Three of these tie the left and right halves of a robot's inner frame together, so 360 are needed a year.

1. Each spans 315 mm between the facing sides of two steel members, which are 25 mm wide and parallel.
2. Two of them lie 210 mm apart under a plate that carries a tall column. The third joins the front posts lower down.
3. Somebody may push the column's head with 100 N, 430 mm above the plate. The two upper rails take this as a pair of forces: 100 × 430 / 210 = 205 N at the middle of each, up or down.
4. The finished frame passes through an oven at up to 200 °C.
5. The air around it may be damp.

The members are 25 mm wide, so a 25 mm square tube meets them flush and can be welded all round. I take mild steel with a 1.5 mm wall, sawn square to 315 mm. Besides that it needs only one hole.

The worst load is 205 N at mid-span. With the ends taken as free to turn, the moment is 205 × 315 / 4 = 16 N m. The section there has about 880 mm³, with the vent hole taken off, which gives about 18 MPa. Strength is no concern; the width of the joint sets the size.

Welding closes both ends. A 3.5 mm hole in the middle of one wall lets the hot air out during welding and in the coating oven.

The part in OpenSCAD (millimetres):

```openscad
// Cross rail.

$fn = 96;

POST_Y = 170;
TUBE = 25;
TUBE_T = 1.5;

CROSS_L = 2 * POST_Y - TUBE;
VENT_HOLE = 3.5;
CROSS_RAIL_HOLES = [[CROSS_L / 2, VENT_HOLE]];  // [z, diameter]

eps = 0.01;

module rounded_square(size, r) {
    offset(r = r)
        square(size - 2 * r, center = true);
}

module tube(length, holes) {
    difference() {
        linear_extrude(height = length)
            difference() {
                rounded_square(TUBE, 2 * TUBE_T);
                rounded_square(TUBE - 2 * TUBE_T, TUBE_T);
            }

        // Holes through the +x wall only
        for (hole = holes)
            translate([TUBE / 2 - 2 * TUBE_T, 0, hole[0]])
                rotate([0, 90, 0])
                    cylinder(h = 2 * TUBE_T + eps, d = hole[1]);
    }
}

tube(CROSS_L, CROSS_RAIL_HOLES);
```
